This earthed plate carries an ion source's electrode stack between two upright strips. Datum: beam axis; x runs from strip to strip.

- Strips (304L): inner faces at x = ±16.5, 8 mm wide, 0.91 mm thick, each with a notch 3.15 mm wide, open at the top.
- Two dowel bushes, 3.97 mm in diameter, at x = ±12.2, with clamping washers 7.5 mm across below.
- Below, at 410 V: two screw heads, 4 mm in diameter, at y = ±5.5, which rise 0.4 mm into the plate's level. Keep 1.0 mm clear.
- Above: a 32 mm slit plate. Its 2.3 mm wide tab hangs down 1.3 mm between y = -15.6 and -16.
- Load: a knock gives 85 N·mm of bending at each strip.
- Must pass a 36 mm bore.
- Vacuum; 150 °C bake.
- 600 a year.

Everything here is an outline with holes, so it is laser cut from 304L sheet, which welds to the strips. Only the two 4 mm dowel holes need accuracy; they are reamed in a jig and leave 0.03 mm of play.

The sheet is 1.52 mm thick. At the ears, where the plate narrows to the strips' 8 mm, the knock gives 85 / (8 x 1.52² / 6) = 28 MPa. Tongues 3 mm wide reach 0.5 mm into the strips' notches, so the plate rests at its height before it is welded.

The live screw heads need a window. At 7 x 18 mm it keeps 1.5 mm from them on every side and lets the beam through. A notch 4 mm wide and 1.2 mm deep at the -y edge takes the slit plate's tab, so the two go together one way round. The disc is 32 mm across, like the slit plate.

CAD program (FreeCAD, mm):

```python
"""Carrier."""

import FreeCAD as App
import Part
from FreeCAD import Vector

CARRIER_D, CARRIER_T, EAR_X = 32, 1.52, 16.5
CARRIER_WINDOW, TONGUE_W, TONGUE_L = (7, 18, 1), 3, 0.5
STRIP_W = 8
NOTCH_W = 4
NOTCH_DEPTH = 1.2
PILLAR_PITCH = 24.4
DOWEL_D = 4
PILLARS = [(-PILLAR_PITCH / 2, 0), (PILLAR_PITCH / 2, 0)]


def plate(length, width, y=0):
    """Box of the carrier's thickness, centred on (0, y)."""
    return Part.makeBox(length, width, CARRIER_T, Vector(-length / 2, y - width / 2, 0))


disc = Part.makeCylinder(CARRIER_D / 2, CARRIER_T)
ears = plate(2 * EAR_X, STRIP_W)
tongues = plate(2 * (EAR_X + TONGUE_L), TONGUE_W)
carrier = disc.multiFuse([ears, tongues]).removeSplitter()

window_l, window_w, window_r = CARRIER_WINDOW
window = plate(window_l, window_w)
corners = [e for e in window.Edges if abs(e.CenterOfMass.z - CARRIER_T / 2) < 1e-6]
window = window.makeFillet(window_r, corners)

notch = plate(NOTCH_W, 2 * NOTCH_DEPTH, -CARRIER_D / 2)
carrier = carrier.cut(window).cut(notch)

for x, y in PILLARS:
    carrier = carrier.cut(Part.makeCylinder(DOWEL_D / 2, CARRIER_T + 2, Vector(x, y, -1)))

result = carrier.removeSplitter()
Part.show(result)
```
